Design the rear end bell of a 78 mm joint drive for a walking robot: it carries the rotor's rear bearing and the driver board, and draws heat from the board. Distances run rearward from the stator's back face.

The housing offers a 65 mm bore from 0.5 mm and an end face at 6.2 mm, with five M4 threads on a 72 mm circle and three M2.5 on 71 mm. The 17 × 23 × 4 mm bearing lies from -1 to 3 mm, inside a magnet ring of 27 mm bore that ends at -0.5 mm; a wave washer 1 mm high pushes it forward with 15 N. Winding heads fill diameters 42 to 59.6 up to 3.6 mm. A 30 mm encoder disc turns between 5.3 and 6.6 mm. The board's front lies at 7.9 mm, held by four M2 screws at 30.3 mm radius, with a 1 mm soft heat pad to be squeezed by 0.3. The rear cap has a 62.9 mm pilot and seats at 10.2 mm, and a 14.5 mm wide plug leaves sideways. The motor's three leads come through to the board at 27.5 mm radius, one opposite the plug and one 52° to each side of that; its thermistor's leads come through at the same radius, a quarter turn from the plug. Across from those, at 27 mm radius, the soldered ends of the onward lead stand out of the board's front. Yearly need: 200.

Heat and concentricity both point to aluminium. The shield is turned from 7075-T6 bar, and the bosses, notch and recesses that are not round are milled.

A 64.96 mm skirt centres it in the housing, and a 4 mm flange is clamped between housing and cap. The bearing seat is 23.02 mm, so the outer ring slides and the washer can take up play. The seat is 5 mm deep, 4 for the bearing and 1 for the washer. Its 25.4 mm collar reaches into the magnet ring with 0.8 mm a side.

A ring-shaped recess 4.1 mm deep clears the winding by 0.5 mm. The pad's bed lies at 7.2 mm and the board's four bosses at 7.9, which sets the squeeze without adjustment. The metal between winding and pad stays 3.1 mm thick and leads the heat outward.

The encoder disc turns in a 31 mm well, 0.4 mm above its floor. Small holes pass the motor's leads, and a 15.5 mm notch lets the plug out.

The model, in FreeCAD:

```python
"""Medium shield."""

import math
import FreeCAD as App
import Part
from FreeCAD import Vector

CLEAR = {2: 2.4, 2.5: 2.9, 3: 3.4, 4: 4.5, 5: 5.5}
BOND = 0.04
LEAD = 0.3
RACE_SLIDE = 0.02
DRIVE_D, CIRCLE, BOLT, CAP_BOLT = 78, 72, 4, 2.5
BALL, WIDTH = 23, 4  # the rotor's rear bearing
ROTOR_DISC = 30  # its nonius disc
MOTOR_D, MOTOR_HEADS = 63, 3.6
SHIELD_H = 9.1
RIM = 1
BOARD_T = 1.2
CAP_H = 4.3
SHIELD_FLANGE, SKIRT, PLUG_FLOOR = 4, 1, 5.7  # the shield's flange between housing and cap; the end of its skirt, clear of the housing's step; the floor of its notch for the plug
WAVE_FITTED = 1
PAD_T = 1
PAD_W = 8
PAD_SQUEEZE = 0.3
BOARD_BOLT = 2
BOARD_BOSS = 4.8
BOARD_ANGLES = (62, 155, 205, 298)
DISC_T = 1.3
DISC_GAP = 1.3
THERMISTOR_ANGLE, PIN_RELIEF = 270, 1  # where the winding's thermistor leads come through, and the step in the shield under the socket's pins
SOCKET_W = 15.5
BOARD_BACK = 5.4
REAR_ANGLES = range(60, 360, 60)
CAP_ANGLES = (90, 210, 330)
LEAD_ANGLES = (128, 180, 232)


def polar(r, a, z=0):
    return Vector(r * math.cos(math.radians(a)), r * math.sin(math.radians(a)), z)


def turned(*corners):
    """A profile of (diameter, z) corners revolved about z; a third number chamfers that corner."""
    points = []
    for before, c, after in zip(corners[-1:] + corners[:-1], corners, corners[1:] + corners[:1]):
        here = Vector(c[0] / 2, 0, c[1])
        if len(c) > 2:
            for o in (before, after):
                points.append(here + (Vector(o[0] / 2, 0, o[1]) - here).normalize() * c[2])
        else:
            points.append(here)
    profile = Part.Face(Part.makePolygon(points + points[:1]))
    return profile.revolve(Vector(0, 0, 0), Vector(0, 0, 1), 360)


def ring(outer, inner, z0, z1):
    return turned((inner, z0), (outer, z0), (outer, z1), (inner, z1))


def holes(d, r, angles, z, depth):
    """Cylinders from z down, on a circle of radius r."""
    return [Part.makeCylinder(d / 2, depth, polar(r, a, z - depth)) for a in angles]


def tray_face(z):
    """The motor's circle less the board's bosses, with its corners rounded."""
    outer, boss_r, r = MOTOR_D / 2, BOARD_BOSS / 2, 2.2
    inner = outer - r
    half = math.degrees(math.acos((inner**2 + board_r**2 - (boss_r + r)**2) / (2 * inner * board_r)))
    edges = []
    for a, after in zip(BOARD_ANGLES, BOARD_ANGLES[1:] + (BOARD_ANGLES[0] + 360,)):
        centre = polar(board_r, a, z)
        corners = []
        for angle in (a - half, a + half):
            c = polar(inner, angle, z)
            out = polar(1, angle)
            toward = (centre - c).normalize()
            middle = (out + toward).normalize()
            corners.append((c + out * r, c + middle * r, c + toward * r))
        first, second = corners
        edges.append(Part.Arc(*first).toShape())
        edges.append(Part.Arc(first[2], polar(board_r - boss_r, a, z), second[2]).toShape())
        edges.append(Part.Arc(second[2], second[1], second[0]).toShape())
        edges.append(Part.Arc(second[0], polar(outer, (a + after) / 2, z), polar(outer, after - half, z)).toShape())
    return Part.Face(Part.Wire(edges))


collar_d = BALL + 2.4  # the seat of the rotor's rear bearing, where it reaches into the magnet ring
boss = ROTOR_DISC + 4  # the hub round the rotor's bearing, inside the heads of the winding
cap_r = CIRCLE / 2 - 0.5
lead_r = MOTOR_D / 2 - 4  # where the stator's three leads pass the shield to the board
tail_r = MOTOR_D / 2 - 4.5  # where the onward lead is soldered to the board, toward +y
board_r = MOTOR_D / 2 - 1.2  # where the board is screwed to the shield
pad_bore = max(MOTOR_D - 1 - 2 * PAD_W, ROTOR_DISC + 2)

well = ROTOR_DISC + 1
od, bed, top = MOTOR_D + 2 * RIM - BOND, SHIELD_H - BOARD_T, SHIELD_H + BOARD_BACK - CAP_H
floor, disc, face = bed - PAD_T + PAD_SQUEEZE, bed - DISC_GAP - DISC_T - 0.4, top - SHIELD_FLANGE

part = turned((BALL - 2, 0), (boss, 0), (boss, SKIRT), (od, SKIRT, LEAD), (od, face), (DRIVE_D, face, LEAD),
              (DRIVE_D, top, LEAD), (MOTOR_D, top, LEAD), (MOTOR_D, bed), (well, bed), (well, disc), (BALL - 2, disc))
part = part.fuse(ring(collar_d, BALL - 2, -WAVE_FITTED, 0)).removeSplitter()

seat = BALL + RACE_SLIDE
part = part.cut(turned((0, -WAVE_FITTED), (seat + 2 * LEAD, -WAVE_FITTED), (seat, LEAD - WAVE_FITTED), (seat, WIDTH), (0, WIDTH)))
part = part.cut(ring(MOTOR_D - 2.4, boss, 0, MOTOR_HEADS + 0.5))

part = part.cut(tray_face(floor).extrude(Vector(0, 0, bed - floor)))
part = part.cut(holes(BOARD_BOSS, board_r, BOARD_ANGLES, top, top - bed))
part = part.cut(Part.makeCylinder((pad_bore - 1) / 2, PIN_RELIEF, Vector(0, 0, floor - PIN_RELIEF)))

notch_x = MOTOR_D / 2 - 4
notch = Part.makeBox(DRIVE_D - notch_x, SOCKET_W, top - PLUG_FLOOR, Vector(notch_x, -SOCKET_W / 2, PLUG_FLOOR))
notch = notch.makeFillet(2.2, [e for e in notch.Edges if e.BoundBox.ZLength > 1])
part = part.cut(notch)

part = part.cut(holes(3, lead_r, (*LEAD_ANGLES, THERMISTOR_ANGLE), floor, floor))
part = part.cut(holes(8, tail_r - 1, (90,), floor, floor))  # clears the soldered ends of the onward lead
part = part.cut(holes(BOARD_BOLT, board_r, BOARD_ANGLES, bed, bed))
part = part.cut(holes(CLEAR[BOLT], CIRCLE / 2, [-a for a in REAR_ANGLES], top, SHIELD_FLANGE))
part = part.cut(holes(CLEAR[CAP_BOLT], cap_r, [-a for a in CAP_ANGLES], top, SHIELD_FLANGE))

result = part.removeSplitter()
Part.show(result)
```
